One piece must turn a piston's stroke of 7.96 mm into 6 mm of radial travel at three jaws, at 60, 180 and 300°, pushing and pulling. Heights are from the gripper's mounting plane, piston down. Each jaw has a T-slot running outward and down at 37° to the axis: neck 3.3 wide, head 6.3 wide and 2.9 thick. The face that the head pulls on passes radius 7.94 at height 34.2.

The body guides it sideways in three slots 14.2 wide, floor at 24, reaching radius 19. Below lies a 13.1 mm bore with an O-ring for a 13 mm stem. The piston's 13 mm pilot has its floor at 8.4 and an M5 screw coming up through it. A 2 mm pin, which keeps the piston from turning on the stem, stands 4.2 mm out of that floor, 4.5 mm from the axis at 0°. A lid at 42.5 closes the top. At 8 bar the piston pulls 1,110 N and pushes 1,216 N. It is fitted from above, runs in grease, 300 a year.

Pulled, each jaw takes a third of 1,110 N, or 370 / sin 37° = 615 N square to its ramp; pushed, it takes a third of 1,216 N, or 405 / sin 37° = 673 N. Both ways it slides under grease. I use 16MnCr5, turned, milled to three arms, case hardened and ground.

Each arm carries a T-shaped hook, 6 mm wide and 2.8 thick on a 3 mm web, which leaves 0.15 mm at each side in the slot. The hooks' lower tips are tapered, because they enter the jaws first. The arms are 14.12 mm wide, and their ground sides guide the wedge in the 14.2 mm slots, so the 12.95 mm stem needn't carry side load.

The head runs from 24.4 to 34.2. That is 0.4 mm over the floor when down, and 0.34 mm under the lid when up. Reliefs where the arms meet and above the stem let the grinding wheel run out. The stem ends in a lead-in for the seal and an M5 thread 11 mm deep. Beside the thread, a 2.1 mm hole 4.7 deep takes the piston's pin.

The model, in build123d:

```python
"""Wedge hook."""

import math
from build123d import *

JAW_ANGLES = (60, 180, 300)
FLANK_ANGLES = (0, 120, 240)
RAMP = 37  # slope of the hooks to the axis
SLOPE = math.tan(math.radians(RAMP))
EDGE = 0.3  # broken edges
STEM_D = 13
HUB_Z = 3.5
HUB_T = 7.7
STEM_PLAY, STEM_LEAD, PILOT_DEPTH = 0.05, 0.8, 2.8
STEM_END_Z = HUB_Z + HUB_T - PILOT_DEPTH
STEM_THREAD_D, STEM_HOLE_DEPTH = 5, 11
PIN_L = 6
PIN_R = 4.5
PIN_IN = 1.8
PIN_HOLE_D = 2.1
JAW_W = 14
JAW_PLAY = 0.1  # between a jaw and the body's slot, at each side
GUIDE_W = JAW_W + 2 * JAW_PLAY
WEDGE_TOP, WEDGE_H, WEDGE_D = 34.2, 9.8, 32
WEDGE_BOTTOM = WEDGE_TOP - WEDGE_H
ARM_PLAY, ARM_RELIEF_D = 0.08, 3  # the arms' ground sides slide in the body's slots and guide the wedge; the slots' hard coat takes 0.03 of the play
ARM_W = GUIDE_W - ARM_PLAY
ARM_CORNER = ARM_W / 2 / math.sin(math.radians(60))  # where two arms meet
LIP_FACE, HOOK_UNDER, HOOK_BACK = 5, 8, 11.5
HOOK_W = 6
WEB_W = 3
LIP_GAP = 0.3
HOOK_T = (HOOK_BACK - HOOK_UNDER) * math.cos(math.radians(RAMP))
HOOK_LEAD, HOOK_LEAD_L = 0.5, 1.5
RELIEF_D, RELIEF_W, WEDGE_OVERCUT = 12.4, 1.1, 0.3  # grinding relief under the hooks
OUTWARD = (Align.MIN, Align.CENTER)
STANDING = (Align.CENTER, Align.MIN)


def polar(radius, angle):
    return radius * math.cos(math.radians(angle)), radius * math.sin(math.radians(angle))


def ring_of(radius, angles, z=0):
    return [(*polar(radius, a), z) for a in angles]


def turned(angles):
    return [Rot(0, 0, a) for a in angles]


def ramp_x(plane, z):
    """The radius of a slanted plane at height z."""
    return plane + (WEDGE_TOP - z) * SLOPE


def ramp_section(z):
    """A plane square to the ramp, through the hook's underside at height z. Its Y points to the hook's back, its Z up the ramp."""
    return Plane((ramp_x(HOOK_UNDER, z), 0, z), x_dir=(0, -1, 0), z_dir=(-SLOPE, 0, 1))


def ramp_face(z):
    """The plane of the hook's underside, from height z. Its Y runs down the ramp, its Z points to the hook's back."""
    section = ramp_section(z)
    return Plane(section.origin, x_dir=section.x_dir, z_dir=section.y_dir)


def drill_tool(d, depth, core=None):
    """A blind hole from z = 0 down, ending in the 118 degree point of its drill."""
    core = core or d
    with BuildPart() as tool:
        with BuildSketch(Plane.XZ):
            foot = [(core / 2, -depth)] if core < d else []
            Polygon((0, 0), (0, -depth - 0.3 * core), *foot, (d / 2, -depth), (d / 2, 0), align=None)
        revolve(axis=Axis.Z)
    return tool.part


stem = (STEM_D - STEM_PLAY) / 2
thread, pin_hole = drill_tool(STEM_THREAD_D, STEM_HOLE_DEPTH, 4.2), drill_tool(PIN_HOLE_D, PIN_L - PIN_IN + 0.5)
with BuildSketch() as section:
    Rectangle(HOOK_W, HOOK_T)
    chamfer(section.vertices(), EDGE)
hook = section.sketch
with BuildPart() as wedge:
    with BuildSketch(Plane.XZ):
        Polygon((0, STEM_END_Z), (stem - EDGE, STEM_END_Z), (stem, STEM_END_Z + STEM_LEAD), (stem, WEDGE_BOTTOM - RELIEF_W), (RELIEF_D / 2, WEDGE_BOTTOM - RELIEF_W),
                (RELIEF_D / 2, WEDGE_BOTTOM), (WEDGE_D / 2, WEDGE_BOTTOM), (WEDGE_D / 2, WEDGE_TOP), (0, WEDGE_TOP), align=None)
    revolve(axis=Axis.Z)

    # three arms are left of the head, with a grinding relief where they meet
    with BuildSketch(Plane.XY.offset(WEDGE_BOTTOM - WEDGE_OVERCUT)):
        Circle(WEDGE_D / 2 + 3)
        with Locations(*turned(JAW_ANGLES)):
            Rectangle(WEDGE_D, ARM_W, align=OUTWARD, mode=Mode.SUBTRACT)
        with Locations(*ring_of(ARM_CORNER, FLANK_ANGLES)):
            Circle(ARM_RELIEF_D / 2)
    extrude(amount=WEDGE_H + 1, mode=Mode.SUBTRACT)

    # each arm is sloped to a shoulder, on which a T-shaped hook stands; the hook's lower tip is tapered
    shoulder = (LIP_FACE - LIP_GAP - HOOK_UNDER) * math.cos(math.radians(RAMP))
    for place in turned(JAW_ANGLES):
        with BuildSketch(Plane(place * ramp_section(WEDGE_BOTTOM).location)):
            with Locations((0, shoulder)):
                Rectangle(2 * ARM_W, WEDGE_D, align=STANDING)
                Rectangle(WEB_W, -shoulder, align=STANDING, mode=Mode.SUBTRACT)
            with Locations((0, HOOK_T / 2)):
                add(hook, mode=Mode.SUBTRACT)
        extrude(amount=2 * WEDGE_H, both=True, mode=Mode.SUBTRACT)
        with BuildSketch(Plane(place * ramp_face(WEDGE_BOTTOM).location)):
            for side in (1, -1):
                Polygon((side * HOOK_W / 2, -HOOK_LEAD_L), (side * (HOOK_W / 2 - 2 * HOOK_LEAD), HOOK_LEAD_L), (side * HOOK_W, HOOK_LEAD_L), align=None)
        extrude(amount=HOOK_T, mode=Mode.SUBTRACT)

    with Locations(Pos(0, 0, STEM_END_Z) * Rot(180, 0, 0)):
        add(thread, mode=Mode.SUBTRACT)
        with Locations((PIN_R, 0)):
            add(pin_hole, mode=Mode.SUBTRACT)

result = wedge.part
```
